Servo output: gear and arm shaft. Heights from the lower bearing's underside; mm.

- Lower bearing 5 × 9 × 3, on a post, turns with its outer ring. Upper bearing: bore 6, from 8.2 to 11.2. Both are pressed into the case, so this part must slide into them.
- Driver: steel, 15 teeth, module 0.4, 20°, shift +0.2, 11.0 away, from 1.5 to 5.6. A larger gear, 14.48 across, turns above 5.6 on that axis. The ratio is 2.67:1.
- Sensor shaft: acetal, 3.0, rising through the post to 5.5, with flats 1.58 apart from 2.8. No play allowed.
- Stop pin: 2 × 5, radius 6, top at 7.8, in line with the flats; takes 125 N.
- Arm: 25-tooth V spline, 5.9, from 12.4 to 16.2, with an M3 screw. The case's 6.3 hole ends at 12.4.

Loads: 0.75 N·m and 37.5 N sideways at 15.2. 50,000 a year.

One piece from gear to spline leaves no joint that could work loose. I turn it from brass C360, hob the wheel and broach the spline.

The wheel has 40 teeth, 16.64 mm across, with a 3.7 mm face that ends 0.4 mm under the larger gear. The lower bearing sits inside it, in a 9.01 mm recess, which saves height. The upper journal is 5.99 mm. Both slide, with 0.2 mm of end play, so fitting puts no force through the balls.

The sensor's slot is 1.55 mm wide and nips the flats by 0.03 mm. A funnel turns them into line.

The broach runs out into a groove, 5.2 mm across and 0.8 mm wide, hidden in the case's hole. That is the shaft's weakest section, as the M3 thread passes inside it. At stall it sees 750 / 24.6 = 30 MPa in torsion.

The stop pin sits 2.4 mm deep in the wheel.

The part in build123d (millimetres):

```python
"""Output gear. Heights here run from the case's underside, 27 mm below the lower bearing's."""

from collections import namedtuple
from math import acos, cos, pi, radians, sin, tan
from build123d import *

CASE_H = 39.4
LIP_LEAD = 0.3
Gear = namedtuple("Gear", "module teeth shift low high thinning topping", defaults=(0.02, 0))
PRESSURE_ANGLE = 20
OUTPUT_WHEEL = Gear(0.4, 40, -0.2, 28.5, 32.2)
SPLINE_TEETH, SPLINE_D, SPLINE_ROOT_D, SPLINE_TOP = 25, 5.9, 5.3, 43.2  # the 25T servo spline: a straight V serration
SPLINE_LAND, SPLINE_ROOT_FLAT, SPLINE_NOSE_D, SPLINE_NOSE_H = 0.1, 0.06, 5.1, 0.7
SPLINE_RELIEF_D, SPLINE_RELIEF_W = 5.2, 0.8  # the grooves end in a chip groove, inside the cover's hole
ARM_THREAD, ARM_THREAD_L, ARM_DRILL, ARM_DRILL_L, ARM_SINK_D = 3.0, 5.0, 2.5, 6.5, 4.3  # M3 arm screw
Bearing = namedtuple("Bearing", "bore outside width z")
UPPER_BEARING = Bearing(6, 10, 3, 35.2)  # MR106
LOWER_BEARING = Bearing(5, 9, 3, 27.0)  # MR95
END_PLAY, RING_RELIEF = 0.2, 0.2
JOURNAL_D, LOWER_SEAT_D = UPPER_BEARING.bore - 0.01, LOWER_BEARING.outside + 0.01  # the gear slides into the upper bearing and over the lower one
SHOULDER_D, HUB_D, RECESS_RELIEF_D = 6.7, 10.5, 7.8
POT_FLATS = 1.58
SLOT_GRIP = 0.03
SLOT_W, SLOT_L, SLOT_DEPTH, SLOT_LEAD = POT_FLATS - SLOT_GRIP, 4.6, 2.6, 0.4
STOP_R, STOP_PIN_L, STOP_PIN_D, STOP_PIN_TOP = 6.0, 5, 2, 34.8
SEAT_FLOOR = LOWER_BEARING.z + LOWER_BEARING.width
RECESS_FLOOR = SEAT_FLOOR + RING_RELIEF
SHOULDER_TOP, JOURNAL_TOP = UPPER_BEARING.z - END_PLAY, UPPER_BEARING.z + UPPER_BEARING.width
STOP_PIN_Z = STOP_PIN_TOP - STOP_PIN_L
ON_FLOOR = (Align.CENTER, Align.CENTER, Align.MIN)


def level(z):
    return Plane.XY.offset(z)


def polar(r, angle):
    return (r * cos(angle), r * sin(angle))


def tip_d(gear):
    return gear.module * (gear.teeth + 2 + 2 * gear.shift - 2 * gear.topping)


def root_d(gear):
    return gear.module * (gear.teeth - 2.5 + 2 * gear.shift)


def flank(gear, top_d):
    """Radius and half angle of a tooth, from its root to the diameter top_d."""
    pressure = radians(PRESSURE_ANGLE)
    pitch_r = gear.module * gear.teeth / 2
    base_r = pitch_r * cos(pressure)
    thickness = gear.module * (pi / 2 + 2 * gear.shift * tan(pressure)) - gear.thinning
    at_base = thickness / (2 * pitch_r) + tan(pressure) - pressure
    start = max(base_r, root_d(gear) / 2)
    radii = [start + (top_d / 2 - start) * k / 4 for k in range(5)]
    points = [(r, at_base - tan(acos(base_r / r)) + acos(base_r / r)) for r in radii]
    return points if start - root_d(gear) / 2 < 0.02 else [(root_d(gear) / 2, at_base), *points]


def teeth(gear, top_d=None):
    """Outline of an involute gear with a tooth on +X."""
    side = flank(gear, top_d or tip_d(gear))
    (foot_r, foot), (top_r, top) = side[0], side[-1]
    step, edges = 2 * pi / gear.teeth, []
    for k in range(gear.teeth):
        mid = k * step
        for way in (-1, 1):
            points = [Vector(polar(r, mid + way * a)) for r, a in side]
            edges.append(Edge.make_spline(points[-5:]))
            if len(points) > 5:
                edges.append(Edge.make_line(*points[:2]))
        edges.append(Edge.make_three_point_arc(*(polar(top_r, mid + a) for a in (-top, 0, top))))
        edges.append(Edge.make_three_point_arc(*(polar(foot_r, mid + a) for a in (foot, step / 2, step - foot))))
    face = Face(Wire(edges))
    return face if face.normal_at().Z > 0 else -face


def serration():
    """Corners of the spline's V grooves, four to a groove, with their flanks carried on past the tips."""
    tip, root, step, corners = SPLINE_D / 2, SPLINE_ROOT_D / 2, 2 * pi / SPLINE_TEETH, []
    for k in range(SPLINE_TEETH):
        feet = [Vector(polar(root, k * step + way * SPLINE_ROOT_FLAT / SPLINE_ROOT_D)) for way in (-1, 1)]
        tips = [Vector(polar(tip, k * step + way * (step / 2 - SPLINE_LAND / SPLINE_D))) for way in (-1, 1)]
        first, last = (edge + (edge - foot) * 0.1 for foot, edge in zip(feet, tips))
        corners += [(p.X, p.Y) for p in (first, *feet, last)]
    return corners


def section(points):
    """A half section (radius, z) to revolve about Z."""
    return Face(Wire.make_polygon([(r, 0, z) for r, z in points]))


def turned(points):
    """A round body from its half section."""
    with BuildPart() as body:
        revolve(section(points), Axis.Z)
    return body.part


def tooth_gaps(gear, low, high):
    """What the hob takes away from low to high."""
    with BuildPart() as gaps:
        with Locations((0, 0, low)):
            Cylinder(tip_d(gear), high - low, align=ON_FLOOR)
        extrude(Pos(Z=low) * teeth(gear, tip_d(gear) + 0.02), amount=high - low, mode=Mode.SUBTRACT)
    return gaps.part


def hobbed(blank, gear, low, high):
    """A turned blank with the gear's teeth cut from low to high."""
    with BuildPart() as piece:
        revolve(section(blank), Axis.Z)
        add(tooth_gaps(gear, low, high), mode=Mode.SUBTRACT)
    return piece.part


spline, journal, tip, seat = SPLINE_D / 2, JOURNAL_D / 2, tip_d(OUTPUT_WHEEL) / 2, LOWER_SEAT_D / 2
top, low, drilled = SPLINE_TOP, LOWER_BEARING.z, SPLINE_TOP - ARM_DRILL_L
thread, drill, sink = ARM_THREAD / 2, ARM_DRILL / 2, ARM_SINK_D / 2
relief, relief_low = SPLINE_RELIEF_D / 2, CASE_H - SPLINE_RELIEF_W
blank = [(0, RECESS_FLOOR), (RECESS_RELIEF_D / 2, RECESS_FLOOR), (RECESS_RELIEF_D / 2, SEAT_FLOOR),
         (seat, SEAT_FLOOR), (seat, low + LIP_LEAD), (seat + LIP_LEAD, low),
         (HUB_D / 2, low), (HUB_D / 2, OUTPUT_WHEEL.low), (tip, OUTPUT_WHEEL.low), (tip, OUTPUT_WHEEL.high),
         (SHOULDER_D / 2, OUTPUT_WHEEL.high), (SHOULDER_D / 2, SHOULDER_TOP), (journal, SHOULDER_TOP), (journal, JOURNAL_TOP),
         (spline, relief_low), (relief, relief_low), (relief, CASE_H), (spline, CASE_H),
         (spline, top - SPLINE_NOSE_H), (SPLINE_NOSE_D / 2, top), (sink, top), (thread, top - sink + thread),
         (thread, top - ARM_THREAD_L), (drill, top - ARM_THREAD_L), (drill, drilled), (0, drilled - drill / tan(radians(70)))]
with BuildPart() as gear:
    add(hobbed(blank, OUTPUT_WHEEL, OUTPUT_WHEEL.low, OUTPUT_WHEEL.high))
    with BuildSketch(level(CASE_H)):
        Circle(SPLINE_D)
        Polygon(*serration(), align=None, mode=Mode.SUBTRACT)
    extrude(amount=top - CASE_H, mode=Mode.SUBTRACT)

    # Slot for the sensor's shaft, with a funnel that turns the flats into line
    with BuildSketch(level(RECESS_FLOOR)):
        SlotOverall(SLOT_L, SLOT_W)
    extrude(amount=SLOT_DEPTH, mode=Mode.SUBTRACT)
    floor = gear.faces().filter_by(Plane.XY).filter_by_position(Axis.Z, RECESS_FLOOR - 0.01, RECESS_FLOOR + 0.01)[0]
    chamfer(floor.inner_wires()[0].edges(), SLOT_LEAD)

    r = STOP_PIN_D / 2
    with Locations((-STOP_R, 0)):
        add(turned([(0, STOP_PIN_Z - r / tan(radians(59))), (r, STOP_PIN_Z), (r, STOP_PIN_TOP), (0, STOP_PIN_TOP)]), mode=Mode.SUBTRACT)

result = gear.part
```
